Between the gas pipe and the mixing chamber of a propane burner sits this fitting, which holds the jet on the chamber's axis. Measure from the chamber's outer end face. The end wall is 8 mm of cast iron with an M12 × 1 thread right through. The jet has an M6 × 0.75 thread 4.5 mm long, and its hexagon must seal on a face level with the inside of that wall. On the outside, a 6 mm pipe with a 45 degree flare comes up with an M12 × 1 nut; the tip of the cone it seals on is 18 mm out. The nut is tightened in place, and the fitting mustn't turn with it. Pressure is 300 mbar, the passage 3 mm or more, the iron about 250 °C. 4,000 a year.

Everything here lies on one axis, so it is turned from hexagon brass, 16 mm across flats, which seals metal on metal and stands 250 °C. The hexagon is left 5 mm long, enough for a spanner to hold against the pipe's nut.

Inward, an M12 × 1 spigot 8 mm long fills the wall's thread and puts the jet's face level with the inside. That face is turned square to the thread, since the jet seals on it. The M6 thread is tapped 6 mm deep, so the jet's 4.5 mm never bottoms before its hexagon seats. Outward, the same M12 × 1 thread ends in the 45 degree cone, turned in one setting with its thread so that the flare seats evenly.

Both threads have a relief 2 mm long at the hexagon, so the spigot screws home to the shoulder. A 4 mm bore joins the two ends.

The part in CadQuery (millimetres):

```python
"""Jet holder."""

import math

import cadquery as cq

END_WALL = 8
UNION_D = 12
UNION_L = 11
BORE = 4
NOSE_TIP_R, NOSE_R, NOSE_L = 2.3, 4.75, 3.5
UNDERCUT_L, UNDERCUT_DEEP = 2, 0.8
HOLDER_AF, HOLDER_HEX = 16, 5
JET_D = 6
JET_PITCH = 0.75
JET_TAP, JET_DRILL = 6, 8
HOLDER_NOSE = HOLDER_HEX + UNDERCUT_L + UNION_L


def turned(*profile):
    return cq.Workplane("XZ").polyline(profile).close().revolve(360, (0, 0), (0, 1))


def union_end(tip):
    """Profile of a male flare union along +z, from its thread to the tip of its cone."""
    r, lead = UNION_D / 2, UNION_D / 2 - NOSE_R
    return [(r, tip - NOSE_L - lead), (NOSE_R, tip - NOSE_L), (NOSE_R, tip - NOSE_R + NOSE_TIP_R), (NOSE_TIP_R, tip)]


def undercut(r, z, way, length=UNDERCUT_L, deep=UNDERCUT_DEEP):
    """Profile of a thread's relief, from the shoulder at z."""
    return [(r - deep, z), (r - deep, z + way * length), (r, z + way * length)]


def hexagon(across_flats, z0, z1):
    """With its corners turned off at both ends."""
    r, corner = across_flats / 2, across_flats * 0.6
    return (
        cq.Workplane("XY", origin=(0, 0, z0))
        .polygon(6, across_flats / math.cos(math.pi / 6))
        .extrude(z1 - z0)
        .intersect(turned((0, z0), (r, z0), (corner, z0 + (corner - r) / 2), (corner, z1 - (corner - r) / 2), (r, z1), (0, z1)))
    )


def holder_ends():
    """Both ends' profiles, from the hexagon outward."""
    r = UNION_D / 2
    return undercut(r, HOLDER_HEX, 1) + union_end(HOLDER_NOSE), undercut(r, 0, -1) + [(r, UNDERCUT_DEEP - END_WALL), (r - UNDERCUT_DEEP, -END_WALL)]


nose, spigot = holder_ends()
core = (JET_D - JET_PITCH) / 2
jet = turned((0, 0), (JET_D / 2, 0), (JET_D / 2, JET_TAP), (core, JET_TAP), (core, JET_DRILL), (0, JET_DRILL + 0.6 * core))

result = (
    hexagon(HOLDER_AF, 0, HOLDER_HEX)
    .union(turned((0, -END_WALL), *spigot[::-1], *nose, (0, HOLDER_NOSE)))
    .cut(cq.Workplane("XY", origin=(0, 0, -END_WALL)).circle(BORE / 2).extrude(END_WALL + HOLDER_NOSE))
    .cut(jet.translate((0, 0, -END_WALL)))
)
```
